A fibre adapter is pushed into a frame from behind and must lock there by itself; this part is the lock. All lengths run forward from the adapter's joint plane, heights from its axis.

1. It sits on the adapter, fitted from below. Side recesses lie 12.4 mm apart, run from 1.9 to 12.1 and are 6.6 high. A groove underneath, from 4.9 to 9.1, has its floor 4.55 below the axis.
2. The frame, of PA6, has a wall from 1.5 to 3.1 with an opening 13.2 wide, reaching at least 4.8 below the axis. Ahead of the wall, side slots at least 4.4 high are open to the outside.
3. The panel opening beside the slots is 14.7 wide.
4. It must snap out ahead of the wall every time, with 0.2 to 0.5 of total end play, and let go when squeezed through the slots.
5. Rearward pull on the adapter: 100 N.
6. Indoors, damp air. Yearly need: 200,000.

There is 0.4 mm between recess and opening on each side, so the lock has to be thin metal: stainless 301 spring strip, 0.2 thick, blanked and folded in a progressive die and then tumbled. It is a U whose bridge passes under the adapter. The folds have a 0.8 inside radius, four times the thickness.

Each side plate, 10 x 5.8, has a window with a tongue 3.5 high. The tongues spread to 14.6, inside the panel's 14.7, and overlap the wall by 0.7. Their tips stand at 3.3, which leaves 0.2 to snap out; with 0.2 of play in the recess, end play is 0.4.

Passing the wall bends a tongue 0.7 at its knee, 6.8 from the root: about 860 MPa. The peak comes earlier, with the wall 3.6 from the root: it bends the tongue only 0.26 there, but that makes about 1,100 MPa. Full-hard 301 may yield from 965 MPa, so the strip must be rolled harder, to 1,500 MPa tensile, with the fold lines across the rolling direction, and the span checked after fitting. At 100 N each tip presses 50 / (0.2 x 3.5) = 71 MPa on the frame. Damp PA6 yields at about 45 MPa, but so narrow a tip sinks into a wall 1.6 thick only at some 2.5 times that, about 110 MPa. The wall holds, though a lasting pull may mark it.

The pull also pushes the tongues outward. Free, a tongue 7.6 long buckles at about 19 N; propped by the panel's opening, 0.05 away, it takes about 190 N against its 50. So the lock holds 100 N only while the frame sits in its panel, and must be tested there.

CAD program (CadQuery, mm):

```python
"""Spring clip. Origin: on the adapter's axis, in its joint plane. Forward is -Y, up is +Z."""

from math import radians, tan
import cadquery as cq

CORNER_R, EDGE_R = 0.5, 0.2
SHELL_W, SHELL_H, SHELL_L = 12.8, 9.3, 13.7
COLLAR_L = 1.5
CLIP_T, CLIP_R, CLIP_IN_W, CLIP_IN_H = 0.2, 0.8, 12.4, 9.1
PLATE_Y, PLATE_L, PLATE_H, STRAP_L = 6.9, 10, 5.8, 4
WINDOW_L, TONGUE_SLIT = 8, 0.4
TONGUE_H, TONGUE_SPAN, TONGUE_ANGLE = 3.5, 14.6, 8
TONGUE_GAP, TONGUE_FLAT, TONGUE_R = 1.8, 0.8, 2
TONGUE_RISE = (TONGUE_SPAN - CLIP_IN_W) / 2 - CLIP_T
TIP_Y = COLLAR_L + TONGUE_GAP
KNEE_Y = TIP_Y + TONGUE_FLAT
ROOT_Y = KNEE_Y + TONGUE_RISE / tan(radians(TONGUE_ANGLE))


def clip_outline():
    """Side plate and strap, seen along X."""
    plate = (
        cq.Workplane("YZ", origin=(0, -PLATE_Y, 0))
        .rect(PLATE_L, PLATE_H)
        .extrude(SHELL_W, both=True)
        .edges("|X")
        .fillet(CORNER_R)
    )
    strap = (
        cq.Workplane("YZ", origin=(0, -PLATE_Y, -SHELL_H / 2))
        .rect(STRAP_L, SHELL_H)
        .extrude(SHELL_W, both=True)
    )
    return plate.union(strap)


# Bridge and side plates
bore = (
    cq.Workplane("XZ")
    .rect(CLIP_IN_W, CLIP_IN_H)
    .extrude(SHELL_L)
    .edges("|Y")
    .fillet(CLIP_R)
)
clip = (
    cq.Workplane("XZ")
    .rect(CLIP_IN_W + 2 * CLIP_T, CLIP_IN_H + 2 * CLIP_T)
    .extrude(SHELL_L)
    .edges("|Y")
    .fillet(CLIP_R + CLIP_T)
    .cut(bore)
    .intersect(clip_outline())
)

# A tongue stands out of a window in each plate
window = (
    cq.Workplane("YZ", origin=(0, -PLATE_Y, 0))
    .rect(WINDOW_L, TONGUE_H + 2 * TONGUE_SLIT)
    .extrude(SHELL_W, both=True)
    .edges("|X")
    .fillet(EDGE_R)
)

x_in = CLIP_IN_W / 2
x_out = x_in + CLIP_T
miter = CLIP_T / 2 * tan(radians(TONGUE_ANGLE / 2))
root_out = (x_out, -ROOT_Y - miter)
knee_out = (x_out + TONGUE_RISE, -KNEE_Y - miter)
knee_in = (x_in + TONGUE_RISE, -KNEE_Y + miter)
root_in = (x_in, -ROOT_Y + miter)


def bends(a, b):
    """The upright edges of the tongue at two corners of its profile."""
    return cq.selectors.NearestToPointSelector((*a, 0)) + cq.selectors.NearestToPointSelector((*b, 0))


tongue = (
    cq.Workplane("XY")
    .polyline([
        (x_out, -PLATE_Y - WINDOW_L / 2),
        root_out,
        knee_out,
        (x_out + TONGUE_RISE, -TIP_Y),
        (x_in + TONGUE_RISE, -TIP_Y),
        knee_in,
        root_in,
        (x_in, -PLATE_Y - WINDOW_L / 2),
    ])
    .close()
    .extrude(TONGUE_H / 2, both=True)
    .edges(bends(root_out, knee_in))
    .fillet(TONGUE_R)
    .edges(bends(root_in, knee_out))
    .fillet(TONGUE_R + CLIP_T)
)

result = clip.cut(window).union(tongue).union(tongue.mirror("YZ"))
```
